- Housing and shelf for the syrup, foam-printing and lid units of a drinks kiosk. Cups pass below its front.
- Datum: underside of the shelf at the front face, mid-length; x back, y to the right, z up.
- It is welded onto a stand that supports it from x 142 to 333, y ±215 mm. Flat 2 mm plates close both ends, 510 mm apart outside. A service door limits the depth to 355 mm.
- Six 12 mm nozzles enter the front at z 65, 35 mm apart, centred on y -13. Their bar has M4 screws at y -117.5 and 91.5.
- Lid dropper at (85, -183): 94 mm outlet, three M4 on a 114 mm circle, one of them straight in front of the outlet. Its 100 mm lid tube is filled from above.
- Printer at (140, 178): M4 at ±95, ±55 mm; its 90 mm head passes down at (85, 168).
- Pump bank: M4 at (130, -56) and (115, 44). One 24 mm cable grommet at (247, 80), straight above the cable hole in the deck.
- Six bottles; hoses loop 330 mm above the shelf. About 160 N in all.
- 200 a year.

One sheet can be shelf, front and top, so I fold a C from 2 mm DC01: 333 mm deep, 361 mm high and 506 mm long, which leaves room for the 2 mm end plates. Inside it is 357 mm high and clears the hose loops at 330 mm. The back stays open for changing bottles. The two bends have an 18 mm inner radius, which leaves no sharp edge at the front.

The shelf reaches 142 mm in front of the stand. The lid outlet and the printer's opening, both 94 mm, lie in that overhang, so a cup can come under them. A 101 mm hole in the top, straight above the lid outlet, takes the lid tube.

The nozzle holes are 17 mm, so only the bar locates the nozzles. Its M4 screws go into clinch nuts, because 2 mm of sheet is too thin to tap. Powder coat follows welding.

CAD program (CadQuery, mm):

```python
"""Syrup cabinet. The origin lies 333 below the brief's datum, and x runs to the front, so the brief's x is negative here."""

import cadquery as cq

CLEAR = {4: 4.5}
CLINCH_D = {4: 5.4}
GROMMET_D = 24
SHEET = 2
NOZZLE_D = 12
SYRUP_BOX, SYRUP_Z, SOFT_R = (333, 510), (333, 694), 18
SYRUP_BAR = (-13, 398)
SYRUP_X = [35 * (k - 2.5) for k in range(6)]
LID_DROPPER, PRINTER, PUMPS = (-85, -183), (-140, 178), (-115, -6)
SHELF_SCREWS, SHELF_PORT = [(-15, -50), (0, 50)], (-247, 80)
PRINTER_SCREWS, PRINT_HEAD = (190, 110), (55, -10)
CUP_TUBE = (100, 2)
OUTLET_D = 94
DROPPER_PCD = 114

(depth, length), (low, high) = SYRUP_BOX, SYRUP_Z
width = length - 2 * SHEET


def shelf(at=(0, 0)):
    return cq.Workplane("XY", origin=(*at, low))


# Sheet bent at the two front corners
inside = (
    cq.Workplane("XY", origin=(-depth, 0, low + SHEET))
    .box(depth - SHEET, width, high - low - 2 * SHEET, centered=(False, True, False))
    .edges("|Y and >X")
    .fillet(SOFT_R)
)
cabinet = (
    cq.Workplane("XY", origin=(-depth, 0, low))
    .box(depth, width, high - low, centered=(False, True, False))
    .edges("|Y and >X")
    .fillet(SOFT_R + SHEET)
    .cut(inside)
)

# What a wall needs behind a nozzle bar
bar = cq.Workplane("YZ", origin=(0, *SYRUP_BAR))
bar_screws = [(SYRUP_X[0] - 17, 0), (SYRUP_X[-1] + 17, 0)]
cabinet = cabinet.cut(
    bar.pushPoints(bar_screws).circle(CLINCH_D[4] / 2).extrude(-SHEET)
).cut(
    bar.pushPoints([(x, 0) for x in SYRUP_X]).circle((NOZZLE_D + 5) / 2).extrude(-SHEET)
)

# Screws through the shelf: dropper, printer and pumps
cabinet = (
    cabinet
    .cut(shelf(LID_DROPPER).polarArray(DROPPER_PCD / 2, 0, 360, 3).circle(CLEAR[4] / 2).extrude(SHEET))
    .cut(shelf(PRINTER).rarray(*PRINTER_SCREWS, 2, 2).circle(CLEAR[4] / 2).extrude(SHEET))
    .cut(shelf(PUMPS).pushPoints(SHELF_SCREWS).circle(CLEAR[4] / 2).extrude(SHEET))
)

# Outlets and cable port in the shelf
print_head = (PRINTER[0] + PRINT_HEAD[0], PRINTER[1] + PRINT_HEAD[1])
cabinet = (
    cabinet
    .cut(shelf().pushPoints([LID_DROPPER, print_head]).circle(OUTLET_D / 2).extrude(SHEET))
    .cut(shelf(SHELF_PORT).circle(GROMMET_D / 2).extrude(SHEET))
)

# Lid tube through the top
cabinet = cabinet.cut(
    cq.Workplane("XY", origin=(*LID_DROPPER, high)).circle((CUP_TUBE[0] + 1) / 2).extrude(-SHEET)
)

result = cabinet
```
